This shaft turns a stepper motor's magnet and drives a pinion. Positions are from the mounting face, positive forward.

- Pinion: 5 mm long, bored for a plain 2 mm h6 shaft, pressed on ahead of +1.4 mm. The rotor can be pushed back 0.4 mm, and the pinion must still clear +1.4 mm then. The shaft's rear end must be reachable to back up the press.
- Bearings: bronze sleeves of 2.02 mm bore, carrying at +0.15 to +1.25 mm and -13.35 to -14.45 mm; the rear one ends at -15.6 mm.
- Rotor hub: resin moulded round the shaft from -1.3 to -9.3 mm. It must not turn under 12.8 mN m, the cold motor's holding torque with both phases on, or slide under 4.4 N.
- Side load at the tip: 4.4 N. Speed to 1,500 rpm.
- Tip at +8.5 mm at most; rear end, with the rotor forward, no farther back than the housing's rim at -16 mm.
- Parts are threaded on from both ends.
- 1,000,000 a year.

One diameter from end to end lets the shaft be ground through-feed, a continuous process that suits a million a year. It starts as 420 stainless wire, cut and rounded in a header, then hardened against wear in the bronze.

It runs from +7.3 to -15.9 mm. The front leaves 5.4 mm of full diameter, up to +6.8 mm. The pinion must be pressed on from +2 to +7 mm: it then grips over 4.8 mm, and with the rotor pushed back 0.4 mm it still clears +1.4 mm by 0.2 mm. The rear end stands 0.3 mm out of its bearing, where a press tool can support it. Both ends have a 0.5 mm radius to enter bearings and pinion.

The side load gives 4.4 × 6.6 = 29 N mm at the front bearing, or 37 MPa in 2 mm steel.

A rolled groove, 0.8 mm wide and 1.75 mm across, lies inside the hub and stops it sliding: 4.4 N on the groove's 0.74 mm² shoulder is 6 MPa in the resin. A shallow knurl is rolled below the surface beside it for the torque, so grinding is not disturbed. A plain shaft has nothing but the resin's grip against turning. The knurl runs from -7.1 to -2 mm: its twelve lengthwise grooves, 0.05 mm deep after grinding, take 12.8 mN m at about 4 MPa in the resin.

The part in CadQuery (millimetres):

```python
"""Shaft. One diameter from end to end. The hub's resin keys into a sunk knurl against turning, and into a groove against sliding.

Z = 0 is the housing's rim, and +Z points forward; the mounting face is at Z = 16.
"""

import cadquery as cq

CAN_H = 16
CAN_T = 0.6
RIM_H = 0.8  # the housing's rim, beyond the plate that holds the rear bearing
SHAFT_D = 2  # 2 h6, the standard motor shaft for a pressed-on pinion
COLLAR_H = 1.4
SPIGOT_H = 1  # the front bearing's reach into the housing
SHAFT_OUT = 7.3
SHAFT_END_R = 0.5
SHAFT_START = 0.1
KNURL_INSET = 0.7  # from the ends of the hub's bore, and between groove and knurl
KNURL_GROOVES, KNURL_DEPTH = 12, 0.05  # lengthwise, as deep as grinding leaves them
NECK_D, NECK_W = 1.75, 0.8  # a rolled groove
WASHER_T = 0.3
SPRING_H = 3.6
SHOULDER_Z = RIM_H + CAN_T
SPRING_Z = SHOULDER_Z + COLLAR_H + WASHER_T
SPRING_SEAT = SPRING_Z + SPRING_H
SHAFT_TOP = CAN_H + SHAFT_OUT
NECK_Z = SPRING_SEAT + KNURL_INSET
ROTOR_TOP = CAN_H - SPIGOT_H - WASHER_T
KNURL = (NECK_Z + NECK_W + KNURL_INSET, ROTOR_TOP - KNURL_INSET)

shaft = (
    cq.Workplane("XY")
    .workplane(offset=SHAFT_START)
    .circle(SHAFT_D / 2)
    .extrude(SHAFT_TOP - SHAFT_START)
    .edges("%CIRCLE")
    .fillet(SHAFT_END_R)
)
neck = (
    cq.Workplane("XY")
    .workplane(offset=NECK_Z)
    .circle(SHAFT_D)
    .circle(NECK_D / 2)
    .extrude(NECK_W)
)
# Each groove of the knurl is a V of 90 degrees: the inner half of a square that stands on its corner.
knurl = (
    cq.Workplane("XY")
    .workplane(offset=KNURL[0])
    .polarArray(SHAFT_D / 2, 0, 360, KNURL_GROOVES)
    .polygon(4, 2 * KNURL_DEPTH)
    .extrude(KNURL[1] - KNURL[0])
)

result = shaft.cut(neck).cut(knurl)
```
